- Reinforces the place where a user's sensor lead enters a sealed culture cabinet.
- It sits on the inside of a 6 mm acrylic side wall, around a 20 mm hole. Datum: that hole's centre.
- A slit rubber bung, 30 mm long and tapered from 18 to 24 mm, is pushed in from outside by hand, with at most 50 N. Its narrow end comes to rest 12 mm behind the wall's outer face.
- The bung's end should not stand out into the chamber, where sleeves and hands pass.
- Above, a strip on the wall has its lower edge 22 mm over the centre. Below, a parked port plug reaches to 46 mm under it.
- Humid gas at 40 °C; wiped with mild detergent or dilute peroxide.
- Yearly need: 150.

Pushing a tapered bung into a thin wall flexes the wall round the hole. A plate cemented behind it cures that: 6 mm of wall and 10 mm of plate make 16 mm, which is (16/6)³ = 19 times as stiff in bending.

The plate is acrylic like the wall, so solvent cement joins the two and they expand alike. It is routed from 10 mm sheet.

The bore is 20 mm, in line with the wall's hole, so whatever passes the wall passes the plate. The bung wedges near the wall's outer face, where its taper reaches 20 mm. Its narrow end then stands 6 mm inside the plate and stays 4 mm short of the chamber, so nothing catches a sleeve.

The outline is 70 x 44 mm. The height puts the upper edge against the strip, which locates the plate for cementing, and leaves 12 mm of material above and below the bore.

The model, in CadQuery:

```python
"""Cable port."""

import cadquery as cq

THICK = 10
CEILING_Z = 476
RAIL_H = 20
CABLE_PORT = (262, 434)
CABLE_PORT_D = 20

result = (
    cq.Workplane("XY")
    .rect(70, 2 * (CEILING_Z - RAIL_H - CABLE_PORT[1]))
    .circle(CABLE_PORT_D / 2)
    .extrude(THICK)
)
```
